- The lowest part of a walking robot's leg. It slides up into the shin when the foot lands hard.
- Datum: toe centre; x down along the shin, z toward its upper side, mm.
- Toe: rubber, ball radius 2.7 at the datum. Its flat end, 6 across, is 5 up its own axis, with a hole for a peg.
- Shin: ends at x −40, 11.2 wide, z −1.2 to 10. It can guide the tip back to x −91, on an axis at z 4.4.
- Stroke: 10.
- Spring: 4.4 outside diameter, 27 long as fitted and 17 pushed home, 4.4 to 7 N, on the guide axis. Its upper end rests at x −91.
- An M2 set screw from below at x −60, ending at z 2.5, must keep the tip in and stop it turning.
- Load: 4.7 N upward, with the shin leaning up to 33° from upright.
- 300 a year.

This piece is foot, slider and spring housing at once, so it is printed in PA12.

The visible part tapers from 8.6 mm square with rounded sides down to the toe. Its last 4 mm inside the shin keep the full section and form the front guide. A stem 6.4 mm square and 37 mm long forms the rear guide. The long base keeps the leaning load from jamming it.

The spring sits in a 4.8 mm pocket, 17 mm deep, in the stem's end. That is the spring's length when pushed home, so the stem can close fully over it. A slot 13 mm long under the stem takes the set screw. It leaves room for the 10 mm stroke and holds the tip in.

The toe's seat is tilted 9°, so the toe stands 24° from upright instead of 33°. Its 2.8 mm peg then sees about 4 MPa (4.7 N x sin 24° x 5 mm).

The part in FreeCAD (millimetres):

```python
"""Tip."""

import math
import FreeCAD as App
import Part
from FreeCAD import Vector

SHIN = 118
SHIN_ROWS = [(4.5, 9.2, -5.8, 9, 5), (11, 8.8, -5, 9.2, 5), (24, 7, -2.9, 9.7, 4.5), (50, 6.1, -1.5, 10.3, 4.5), (78, 5.6, -1.2, 10, 3.6)]
TIP_L, TIP_Z, TOE_TILT, TOE_L, TOE_PEG = SHIN - SHIN_ROWS[-1][0], 4.4, 9, 5, (2.8, 4)
TIP_ROWS = [(-TIP_L, 4.3, 0.1, 8.7, 3.2), (-30, 4.15, 0.1, 8.2, 2.9), (-18, 3.7, -0.8, 6.4, 2.4), (1 - TOE_L, 3, -2.4, 3.6, 2)]
TIP_STROKE = 10
TIP_LAND = 4
STEM_W = 6.4
STEM_R = 0.8
STEM_L = 37
SPRING_L = 27
SPRING_BORE = 4.8
STOP_X = 58
STOP_SLOT = (2.5, 1.6)
STEM_END = SHIN - TIP_L - TIP_LAND - STEM_L
M2 = 2


def sin(degrees):
    return math.sin(math.radians(degrees))


def cos(degrees):
    return math.cos(math.radians(degrees))


ALONG_MOTOR = App.Rotation(Vector(0, 1, 0), -90)  # own z along -x
TOE_SEAT = App.Placement(Vector(0, 0, 0), App.Rotation(Vector(0, 1, 0), TOE_TILT) * ALONG_MOTOR)


def between(rows, x):
    """The row at x, on a smooth curve through the given rows that never overshoots them."""
    rates = [[(v - u) / (b[0] - a[0]) for u, v in zip(a, b)] for a, b in zip(rows, rows[1:])]
    slopes = [rates[0], *([2 * p * q / (p + q) if p * q > 0 else 0 for p, q in zip(a, b)] for a, b in zip(rates, rates[1:])), rates[-1]]
    k = max(i for i in range(len(rows) - 1) if i == 0 or rows[i][0] <= x)
    h = rows[k + 1][0] - rows[k][0]
    t = (x - rows[k][0]) / h
    return [(1 + 2 * t) * (1 - t) ** 2 * a + t * (1 - t) ** 2 * h * p + t * t * (3 - 2 * t) * b + t * t * (t - 1) * h * q
            for a, b, p, q in zip(rows[k], rows[k + 1], slopes[k], slopes[k + 1])]


def sections(rows, count, span=None, wall=0):
    """Sections to loft a link through, closer together at its ends; with a wall, those of its hollow."""
    start, end = span or (rows[0][0], rows[-1][0])
    wires = []
    for k in range(count):
        f = k / (count - 1)
        x, half, bottom, top, full = between(rows, start + (end - start) * (0.4 * f + 0.3 * (1 - cos(180 * f))))
        rays = [(a, (abs(cos(a)) ** full + abs(sin(a)) ** full) ** (-1 / full)) for a in range(-90, 270, 15)]
        points = [Vector(x, (half - wall) * r * cos(a), (bottom + top) / 2 + ((top - bottom) / 2 - wall) * r * sin(a)) for a, r in rays]
        curve = Part.BSplineCurve()
        curve.interpolate(Points=points, PeriodicFlag=True, Parameters=[float(i) for i in range(len(points) + 1)])
        wires.append(Part.Wire([curve.toShape()]))
    return wires


root = Part.Face(sections(TIP_ROWS, 2)[0])
tip = Part.makeLoft(sections(TIP_ROWS, 8), True, False, False, 8)
beyond = Part.makeBox(40, 40, 20, Vector(-20, -20, TOE_L - 20))
tip = tip.cut(beyond.transformed(TOE_SEAT.toMatrix()))
peg = Part.makeCylinder(TOE_PEG[0] / 2, TOE_PEG[1], Vector(0, 0, TOE_L - TOE_PEG[1]))
peg = peg.transformed(TOE_SEAT.toMatrix())

# land and stem
land = root.extrude(Vector(-TIP_LAND, 0, 0))
stem = Part.makeBox(STEM_L, STEM_W, STEM_W, Vector(STEM_END - SHIN, -STEM_W / 2, TIP_Z - STEM_W / 2))
stem = stem.makeFillet(STEM_R, [e for e in stem.Edges if e.BoundBox.XLength > STEM_L / 2])
stem = stem.makeChamfer(0.3, [e for e in stem.Edges if e.CenterOfMass.x < STEM_END - SHIN + 0.01])
tip = tip.fuse([peg, land, stem])

# the spring's pocket
pocket = Part.makeCylinder(SPRING_BORE / 2, SPRING_L - TIP_STROKE, Vector(STEM_END - SHIN, 0, TIP_Z), Vector(1, 0, 0))
# the stop screw's slot
slot = Part.makeBox(TIP_STROKE + M2 + 1, *STOP_SLOT, Vector(STOP_X - SHIN - M2 / 2, -STOP_SLOT[0] / 2, TIP_Z - STEM_W / 2))
tip = tip.cut([pocket, slot])

result = tip
Part.show(result)
```
